Design the arm that carries the clamping force from a cylinder's rod out to the work. Datum: the rod's axis and the arm's underside. The rod's end reaches 3.5 mm up into the arm. It is 14.92 mm across, with two flats 12.92 mm apart that face along the arm, and has an M8 thread. An M8 × 20 cap screw (head 13 mm across, 8 high) on a spring washer (12.7 mm across, 2 thick) holds the arm down; keep it below the top face, clear of chips.

At 50 mm out, an M8 adjusting bolt is threaded through, and pushes up with 603 N at most. The arm swings 90° in as little as 0.07 s and must stay within a 70 mm radius. The cylinder's top is 4 mm below. 2,000 a year on three-axis mills, no forging dies.

C45 flat bar, profiled lying on its side, then pocketed and tapped from below and counterbored from above, then blackened.

A 15 × 13 mm pocket fits the rod's end with 0.08 mm of play, so the flats give the angle back to about 0.6° each way whenever the arm is refitted. Its corners are 3.5 mm in radius, which suits an ordinary cutter. The screw sits in a 14 mm counterbore 10.2 mm deep: washer and head fill 10 of that, and 4.3 mm of floor is left to clamp on the rod.

The section through this hole is the weakest. At 19 mm wide and 18 deep it sees about 115 MPa if it carries the full 30 N m. Past 35 mm the arm tapers toward 13.5 mm at the tip, which takes weight off where it moves fastest. At the bolt 15.2 mm of thread remains. The end is at 59 mm.

The model, in FreeCAD:

```python
"""Arm."""

import FreeCAD as App
import Part
from FreeCAD import Vector

EDGE = 0.3  # broken edges
CHAMFER = 0.5
END_D = 15
FLATS = 13
M8 = 8
M8_CLEAR_D = 9
ARM_W, ARM_T, ARM_TIP_T = 19, 18, 13.5
ARM_BACK, ARM_KNEE, ARM_FRONT, REACH = 11, 35, 59, 50  # from the rod's axis
ARM_EDGE = 0.4
ARM_SEAT_DEPTH, ARM_SEAT_ROUND = 3.5, 3.5  # a pocket for the rod's end; the screw clamps its floor on the rod with 17 kN, and the bolt's 603 N pries with 13
ARM_BORE_D, ARM_BORE_DEPTH = 14, 10.2  # sinks the screw and its washer


def arm_side():
    """The arm seen from its side, drawn with its length along y."""
    x = -ARM_W / 2
    corners = [
        Vector(x, -ARM_BACK, 0),
        Vector(x, ARM_FRONT, 0),
        Vector(x, ARM_FRONT, ARM_TIP_T),
        Vector(x, ARM_KNEE, ARM_T),
        Vector(x, -ARM_BACK, ARM_T),
    ]
    points = []
    for i, corner in enumerate(corners):
        if corner.y == ARM_KNEE:
            points.append(corner)
            continue
        for neighbour in (corners[i - 1], corners[(i + 1) % len(corners)]):
            points.append(corner + (neighbour - corner).normalize() * ARM_EDGE)
    return Part.Face(Part.makePolygon(points + [points[0]]))


side = arm_side()
arm = side.extrude(Vector(ARM_W, 0, 0))
arm = arm.makeChamfer(ARM_EDGE, [e for e in arm.Edges if abs(abs(e.CenterOfMass.x) - ARM_W / 2) < 1e-4])

# pocket for the rod's end
pocket = Part.makeBox(END_D, FLATS, ARM_SEAT_DEPTH, Vector(-END_D / 2, -FLATS / 2, 0))
pocket = pocket.makeFillet(ARM_SEAT_ROUND, [e for e in pocket.Edges if e.BoundBox.ZLength > 1])
arm = arm.cut(pocket)
rim = [
    e for e in arm.Edges
    if abs(e.CenterOfMass.z) < 1e-4
    and abs(e.CenterOfMass.x) < END_D / 2 + CHAMFER
    and abs(e.CenterOfMass.y) < FLATS / 2 + CHAMFER
]
arm = arm.makeChamfer(CHAMFER, rim)

# arm screw
top, down = Vector(0, 0, ARM_T), Vector(0, 0, -1)
arm = arm.cut(Part.makeCylinder(ARM_BORE_D / 2, ARM_BORE_DEPTH, top, down))
arm = arm.cut(Part.makeCylinder(M8_CLEAR_D / 2, ARM_T))
arm = arm.cut(Part.makeCone(ARM_BORE_D / 2 + EDGE, ARM_BORE_D / 2, EDGE, top, down))

# clamp bolt
arm = arm.cut(Part.makeCylinder(M8 / 2, ARM_T, Vector(0, REACH, 0)))
arm = arm.cut(Part.makeCone(M8 / 2 + EDGE, M8 / 2, EDGE, Vector(0, REACH, 0)))

result = arm
Part.show(result)
```
